Housing and air cylinder of a miniature two-finger gripper; 1,500 a year. Datum: cylinder axis at the underside; x along jaw travel, y across, z up.
- Piston: 8 mm lip seal, working from z 19.3 to 24.5; crown up to z 27.1. Supply enters above z 25.3, at 5 bar. The space below breathes near z 15.3.
- Rod guide, pressed in from below: plug 8.53 mm, z 8 to 10.2; its stop face at z 8 is 10.5 x 6.3 mm.
- Jaw pack: 6.5 mm thick, up to z 7.5, running out past both ends.
- Two shafts, 2.01 mm, at x ±7.2, z 4, held by rings 10 mm apart; up to 66 N each, from lever and roller together.
- Bracket: 5 mm recess; M3 at (5, -3) and (-5, 3), and on the axis. Or M3 at x ±6, z 10, on either broad face.
- An M3 port on the left for the supply and another for the breather; a 4 mm round switch on each narrow side.

The outside is a plain 20 x 10 mm section, so the body is sawn from a 6061-T6 extrusion, machined and anodised. The bore is blind and entered from below, which saves an end cap and its seal.

At the sunk bands the cylinder wall is (9.6 - 8) / 2 = 0.8 mm. Hoop stress at 5 bar is 0.5 x 8 / (2 x 0.8) = 2.5 MPa, which is low. Round the guide's seat only 0.55 mm is left, so the press fit is to be tested.

The guide's seat is 8.5 mm and runs on past the breather. A 1.2 mm long cone then leads the seal into the 8 mm bore.

The jaw slot is 6.52 mm wide and leaves cheeks of 1.74 mm at the shafts. Midway between them the 8.6 mm way in for the guide thins each cheek to (9.6 - 8.6) / 2 = 0.5 mm, its thinnest place. The shaft holes are a 2.02 mm push fit.

The switch grooves lie 2.4 mm off the middle, on opposite sides, so that the left one clears the ports at y 2. The mounting threads of the broad faces come within 0.32 mm of the guide's seat.

The model, in FreeCAD:

```python
"""Body 8."""

import FreeCAD as App
import Part
from FreeCAD import Vector
from math import sqrt

# Cylinder and body
bore = 8
width = 20
depth = 10
height = 34
band_w = 6.4  # sunk label band
band_sink = 0.2
boss_d = 5  # centres the gripper in its bracket
boss_h = 1.5
boss_thread = 3
bore_end_z = 27.2
seat_mouth = 0.05  # the cheeks lie back from the rod guide's seat by this
slot_z = 8
mount_thread = 3  # ISO metric coarse, on the front, the rear and the top
mount_pitch = 12
mount_z = 10
mount_depth = 4.2
top_hole = (5, -3)  # one of two on a diagonal
top_depth = 4.5
port_thread = 3  # M3 ports for miniature push-in fittings
port_depth = 4.5  # to the tip of a bottoming tap: 3.7 of full thread for ISO 16030 studs of 3
port_y = 2
port_z = (26, 15.3)  # supply, and breather of the spring's chamber
passage_y = 2  # from the ports into the bore
passage_rise = 0  # of the supply's passage over its port
groove_y = 2.4  # of the right sensor groove
groove_z = 13
# Shafts and rollers
shaft_d = 2
shaft_x = 7.2
shaft_z = 4
# Slides
plate = 1.5
gap = 3.5  # between the two plates

PITCH = {3: 0.5}  # ISO metric coarse
GUIDE_PLAY = 0.01  # of a roller on its shaft and in its track, of the levers between the slides, and of each slide on its cheek
PIN_OVER = 0.01  # shafts and drive pins over their nominal size
EDGE = 0.3  # broken edges and lead-ins
MOUTH = 0.2  # chamfer of holes
CORNER_R = 0.5  # the extrusion's corners
ROOT_R = 0.2  # at the boss
SENSOR_D, SENSOR_IN, SENSOR_MOUTH = 4.2, 2.5, 0.15  # C-groove in which round 4 mm cylinder switches slide, its middle below the side, its chamfer
SLIT_W, SLIT_DEPTH = 2.5, 4.8
RUN_OUT, PORT_RUN_OUT = 3, 1.5  # pitches drilled below a blind thread
PASSAGE_D = 1
RELIEF, LEAD_L = 0.5, 1.2  # the bore is this much wider up past the breather, then a 12 degree cone of this length closes the seal's lip

slot_w = gap + 2 * (plate + GUIDE_PLAY)
top_holes = [top_hole, (-top_hole[0], -top_hole[1])]
passage_z = (port_z[0] + passage_rise, port_z[1])
seat_d, relief_z = bore + RELIEF, passage_z[1] + PASSAGE_D
pin_d = shaft_d + PIN_OVER
slip_d = pin_d + GUIDE_PLAY

X, Y, Z = Vector(1, 0, 0), Vector(0, 1, 0), Vector(0, 0, 1)


def core_d(thread):
    return thread - PITCH[thread]


def core_depth(thread, depth, run_out=RUN_OUT):
    """A blind thread is drilled some pitches deeper."""
    return depth + run_out * PITCH[thread]


def countersunk_hole(d, depth, at, into, mouth=MOUTH):
    """A hole with a 90 degree chamfer, from a point into the body."""
    r = d / 2 + mouth
    return Part.makeCylinder(d / 2, depth, at, into).fuse(Part.makeCone(r, 0, r, at, into))


def tapped_hole(thread, depth, at, into, run_out=RUN_OUT):
    """A chamfered blind thread, from a point into the body."""
    core = Part.makeCylinder(core_d(thread) / 2, core_depth(thread, depth, run_out), at, into)
    return countersunk_hole(thread, depth, at, into).fuse(core)


def body_section():
    """The extrusion's outline: a rectangle with a sunk band on each broad face."""
    x, y = width / 2, depth / 2
    inner, outer = band_w / 2, band_w / 2 + band_sink
    half = [(x, -y), (x, y), (outer, y), (inner, y - band_sink), (-inner, y - band_sink), (-outer, y)]
    points = [Vector(px, py, 0) for px, py in half] + [Vector(-px, -py, 0) for px, py in half]
    return Part.Face(Part.makePolygon(points + points[:1]))


def make_body():
    """Cylinder and housing. Origin: on the bore's axis, in the lower face."""
    body = body_section().extrude(Z * height)
    corners = [e for e in body.Edges if e.BoundBox.ZLength > 1 and abs(e.CenterOfMass.x) > width / 2 - 0.1]
    body = body.makeFillet(CORNER_R, corners)
    body = body.makeChamfer(EDGE, [e for e in body.Edges if e.BoundBox.ZLength < 0.1])

    # Centring boss
    boss = Part.makeCylinder(boss_d / 2, boss_h, Vector(0, 0, height))
    rim = [e for e in boss.Edges if abs(e.CenterOfMass.z - height - boss_h) < 1e-3]
    body = body.fuse(boss.makeChamfer(MOUTH, rim))
    root = [
        e for e in body.Edges
        if isinstance(e.Curve, Part.Circle)
        and abs(e.Curve.Radius - boss_d / 2) < 1e-3
        and abs(e.CenterOfMass.z - height) < 1e-3
    ]
    body = body.makeFillet(ROOT_R, root)

    # Blind bore, entered from the jaw end: the rod guide's seat runs on as a relief past the breather, then a cone leads the seal in
    mouth_r = seat_d / 2 + seat_mouth
    body = body.cut(Part.makeCylinder(seat_d / 2, relief_z))
    body = body.cut(Part.makeCylinder(bore / 2, bore_end_z))
    body = body.cut(Part.makeCylinder(mouth_r, slot_z))
    body = body.cut(Part.makeCone(mouth_r, 0, mouth_r * sqrt(3), Vector(0, 0, slot_z)))
    body = body.cut(Part.makeCone(seat_d / 2, bore / 2, LEAD_L, Vector(0, 0, relief_z)))

    # Jaw slot, with a lead-in on each cheek
    w = slot_w / 2
    profile = [(-w - EDGE, 0), (w + EDGE, 0), (w, EDGE), (w, slot_z), (-w, slot_z), (-w, EDGE), (-w - EDGE, 0)]
    slot = Part.Face(Part.makePolygon([Vector(-width / 2, y, z) for y, z in profile]))
    body = body.cut(slot.extrude(X * width))

    # Shaft seats, in line, each a push fit between E-rings
    for side in (-1, 1):
        body = body.cut(countersunk_hole(slip_d, depth, Vector(side * shaft_x, -depth / 2, shaft_z), Y))

    # Front and rear: mounting threads on a common through hole
    mounts = [Vector(side * mount_pitch / 2, -depth / 2, mount_z) for side in (-1, 1)]
    for at in mounts:
        body = body.cut(Part.makeCylinder(core_d(mount_thread) / 2, depth, at, Y))
    tools = [countersunk_hole(mount_thread, mount_depth, at, Y) for at in mounts]

    # Sensor groove: a hole from the top, opened by a slit from the side
    end_z = groove_z + SLIT_W / 2
    tools.append(countersunk_hole(SENSOR_D, height - end_z, Vector(width / 2 - SENSOR_IN, groove_y, height), -Z, SENSOR_MOUTH))
    left, right, top = groove_y - SLIT_W / 2, groove_y + SLIT_W / 2, height + boss_h
    start, end = Vector(width / 2, left, end_z), Vector(width / 2, right, end_z)
    arc = Part.Arc(start, Vector(width / 2, groove_y, groove_z), end).toShape()
    sides = Part.makePolygon([end, Vector(width / 2, right, top), Vector(width / 2, left, top), start])
    slit = Part.Face(Part.Wire([arc] + sides.Edges))
    tools.append(slit.extrude(X * -SLIT_DEPTH))

    for turn in (0, 180):
        for tool in tools:
            body = body.cut(tool.rotated(Vector(0, 0, 0), Z, turn))

    # Top: mounting threads, and a thread in the boss
    for x, y in top_holes:
        body = body.cut(tapped_hole(mount_thread, top_depth, Vector(x, y, height), -Z))
    body = body.cut(tapped_hole(boss_thread, top_depth, Vector(0, 0, height + boss_h), -Z))

    # Left side: the supply port above the piston, and the breather below it
    for z, hole_z in zip(port_z, passage_z):
        body = body.cut(tapped_hole(port_thread, port_depth, Vector(-width / 2, port_y, z), X, PORT_RUN_OUT))
        body = body.cut(Part.makeCylinder(PASSAGE_D / 2, width / 2, Vector(-width / 2, passage_y, hole_z), X))
    return body.removeSplitter()


result = make_body()
Part.show(result)
```
